- Carries the servo that swings a long ear on the head of an animated museum figure, and closes the end of the head's barrel.
- Datum: the ear's axis, which is also the barrel's. The barrel's bore is 118.
- Inside the barrel, four plastic bosses take 2.9 mm tapping screws on a 104 circle, at 45° to the servo's length.
- Servo: case 40 × 20, its output 10 from one end and exactly on the axis. It has four M3 screws, 49 apart along the case and 10 across, and it goes in from outside.
- Stall torque is 2 N m, and the ear reverses often.
- Indoors, hidden by the ear. 12 a year.

This is a flat job, so it is a laser-cut disc with four threads tapped afterwards. The servo has to come out for replacement, and its screws would wear threads in plastic. In 3 mm aluminium an M3 screw has six turns of metal thread. At stall, 2 N m across 49 mm puts only 41 N on each end of the servo.

The disc is 117.4 mm across, so it drops into the 118 mm bore with 0.3 mm all round. The window is 40.8 × 20.8 mm, 0.4 mm clear of the case on each side, and it is set off centre so that the output falls on the axis. The screws, not the window, locate the servo.

Four 3.4 mm holes on the 104 mm circle pass the tapping screws and leave 5 mm of metal to the edge.

The model, in OpenSCAD:

```openscad
// Ear plate.

$fn = 180;

SIDES = [1, -1];  // here the servo's two ends, along x
CLEAR_3 = 3.4;
WALL = 3;  // printed shells
PLATE = 3;
BARREL_R = 62;
EAR_PCD = 104;

// standard case
SERVO_LONG = 40;
SERVO_WIDE = 20;
SERVO_OFFSET = 10;
SERVO_SPAN = 49;
SERVO_ROWS = [-5, 5];

eps = 0.01;

function polar(r, angle) = [r * cos(angle), r * sin(angle)];

function ring(pcd, count, start = 0) =
    [for (k = [0 : count - 1]) polar(pcd / 2, start + 360 * k / count)];

module drill(points, d) {
    for (p = points)
        translate([p[0], p[1], -eps])
            cylinder(d = d, h = PLATE + 2 * eps);
}

module oblong(xs, ys, r) {
    offset(r = r)
        offset(delta = -r)
            translate([xs[0], ys[0]])
                square([xs[1] - xs[0], ys[1] - ys[0]]);
}

EAR_SCREWS = ring(EAR_PCD, 4, 45);

// In the plane of a servo's tabs: its output lies on the origin, its case runs along +X.
module servo_window() {
    oblong([-SERVO_OFFSET - 0.4, SERVO_LONG - SERVO_OFFSET + 0.4],
           [-SERVO_WIDE / 2 - 0.4, SERVO_WIDE / 2 + 0.4], 0.6);
}

servo_screws = [for (s = SIDES, y = SERVO_ROWS)
    [SERVO_LONG / 2 - SERVO_OFFSET + s * SERVO_SPAN / 2, y]];

difference() {
    cylinder(d = 2 * (BARREL_R - WALL) - 0.6, h = PLATE);
    translate([0, 0, -eps])
        linear_extrude(PLATE + 2 * eps)
            servo_window();
    drill(servo_screws, 3);
    drill(EAR_SCREWS, CLEAR_3);
}
```
